This part closes the magnetic circuit of a small transformer. It lies across the three open legs of an E-shaped core of 0.5 mm M400-50A sheet, 22.2 mm thick.

Measure from the core's centreline, in the plane of the joint. The centre leg reaches 11.11 mm to each side. The outer legs run from 22.23 to 33.34 mm. At each outer corner the E has half of a weld notch: 1.1 mm deep at the joint, running out over 3.5 mm, with a nib 0.8 mm high and 2.25 mm long in its floor.

The centre leg's flux, up to 1.5 T, divides equally to both sides. A steel mounting strip will be welded to the back face, at 27 mm to each side. The E's windows are 11.11 x 33.34 mm; waste as little sheet as you can. Quantity: 200,000 a year.

Half of the centre leg's flux runs each way through this bar, so it needs half the leg's width: 22.23 / 2 = 11.11 mm. That is also the width of the E's windows: two Es stamped face to face free two pieces of 66.68 x 11.11 mm. The bar is one of them and costs no extra sheet.

It is 43 sheets of M400-50A, stamped and interlocked in the same die, to match the 22.2 mm stack. The faces toward the legs and the mounting strip are plain and straight, because any gap at the legs raises the magnetising current.

The two outer corners carry the matching half notches. With the E's halves they make a recess 7 mm long and 1.1 mm deep, with a 4.5 mm nib across the joint. The torch melts the nib, so the seam needs no filler. There are no holes in the flux path.

CAD program (OpenSCAD, mm):

```openscad
// I stack. The origin is on the core's centreline, at mid-length of the E's windows and mid-stack:
// the joint is at y = -16.67, the back face at y = -27.78.

$fn = 96;

CORE_W = 66.68;
STACK = 22.2;
LEG = CORE_W / 6;
WINDOW_L = CORE_W / 2;
CORE_END = WINDOW_L / 2 + LEG;

// weld notches across the sheets
SEAM_W = 7;
SEAM_DEPTH = 1.1;
BEAD_W = 4.5;
BEAD_H = 0.8;

module ellipse(rx, ry) {
    scale([rx, ry]) circle(r = 1);
}

// Both sides of the core: a shallow notch over the joint, with the nib that the torch melts into the bead.
module weld_seams() {
    for (side = [0, 1])
        mirror([side, 0])
            translate([CORE_W / 2, -WINDOW_L / 2])
                difference() {
                    ellipse(SEAM_DEPTH, SEAM_W / 2);
                    translate([-SEAM_DEPTH, 0])
                        ellipse(BEAD_H, BEAD_W / 2);
                }
}

module stack() {
    linear_extrude(height = STACK, center = true)
        difference() {
            translate([0, LEG / 2 - CORE_END])
                square([CORE_W, LEG], center = true);
            weld_seams();
        }
}

stack();
```
